A file holder sets the curve of its file by changing the length of a link between two pins. The barrel is the piece of that link that the user turns.

1. It joins two steel screws on one axis, M8 x 1.25, one right-handed and one left-handed. Neither screw can rotate.
2. Each screw measures 56 mm from its pin to its tip, and its thread starts 23 mm from the pin.
3. The pins are 153.5 mm apart with the file flat. They must move 15 mm closer and 15 mm further apart, with 10 mm of each screw still in the barrel.
4. Axial force is up to 600 N. Bare fingers turn it with up to 1.5 N m.
5. A strip runs 43.8 mm below the axis; leave at least 25 mm for fingers.
6. Assemblers must be able to tell the two ends apart.
7. Low weight, damp and dusty surroundings, 10,000 a year.

Length comes first. With the pins 168.5 mm apart, the screw tips are 168.5 − 112 = 56.5 mm apart. An 85 mm barrel then holds 28.5 mm of screw, enough for 10 mm at each end. With the pins at 138.5 mm, the threads start 92.5 mm apart, so the barrel still fits between the plain shanks.

I make it from 5/8 inch hexagon bar in 6061-T6. The flats come with the bar and give the fingers their hold, and about 35 mm stays free below. Aluminium keeps it near 40 g; steel would be almost three times that. It is sawn, turned, drilled and tapped from each end, then anodised against the damp.

A 6.8 mm bore runs right through. Each thread is 36 mm deep, more than the screws ever enter, and its mouth is chamfered to 8.4 mm for an easy start.

Both ends taper. The right-hand one comes down to 12.5 mm, which leaves just over 2 mm of wall outside the thread. A 15.5 mm bead at the other marks the left-hand thread.

The part in OpenSCAD (millimetres):

```openscad
// Barrel.

$fn = 96;

ROD_D = 8;
BARREL_L = 85;
BARREL_AF = 15.875;  // 5/8 inch hexagon bar
BARREL_END_D = 12.5;
TAPER_ANGLE = 9;
TAPER_L = 20;
BEAD_D = 15.5;  // the bead marks the left-hand end
BEAD_L = 4;
BEAD_FLANK = 1;
BEAD_R = 1;
BARREL_BORE = 6.8;
BARREL_MOUTH = 8.4;
BARREL_THREAD_L = 36;

eps = 0.01;

// Half the turned outline: two tapers that run out of the hexagon, and the bead.
module barrel_profile() {
    end = BARREL_END_D / 2;
    bead = BEAD_D / 2;
    slope = tan(TAPER_ANGLE);
    shoulder = end + TAPER_L * slope;
    inner = -2 * BEAD_R;  // past the axis, so that the ends stay square there

    intersection() {
        offset(r = BEAD_R) offset(delta = -BEAD_R)
            polygon([
                [inner, 0], [end, 0], [shoulder, TAPER_L], [shoulder, BARREL_L - TAPER_L],
                [end + BEAD_L * slope, BARREL_L - BEAD_L], [bead, BARREL_L - BEAD_L + BEAD_FLANK],
                [bead, BARREL_L], [inner, BARREL_L]
            ]);
        square([2 * shoulder, BARREL_L]);
    }
}

// Threaded hole with a 90 degree countersink, going up from z = 0.
module threaded_end() {
    translate([0, 0, -eps]) {
        cylinder(d = ROD_D, h = BARREL_THREAD_L + eps);
        cylinder(r1 = BARREL_MOUTH / 2 + eps, r2 = 0, h = BARREL_MOUTH / 2 + eps);
    }
}

rotate([0, 90, 0])
difference() {
    intersection() {
        rotate(30) cylinder(d = BARREL_AF / cos(30), h = BARREL_L, $fn = 6);
        rotate_extrude() barrel_profile();
    }
    translate([0, 0, -eps]) cylinder(d = BARREL_BORE, h = BARREL_L + 2 * eps);
    threaded_end();
    translate([0, 0, BARREL_L]) mirror([0, 0, 1]) threaded_end();
}
```
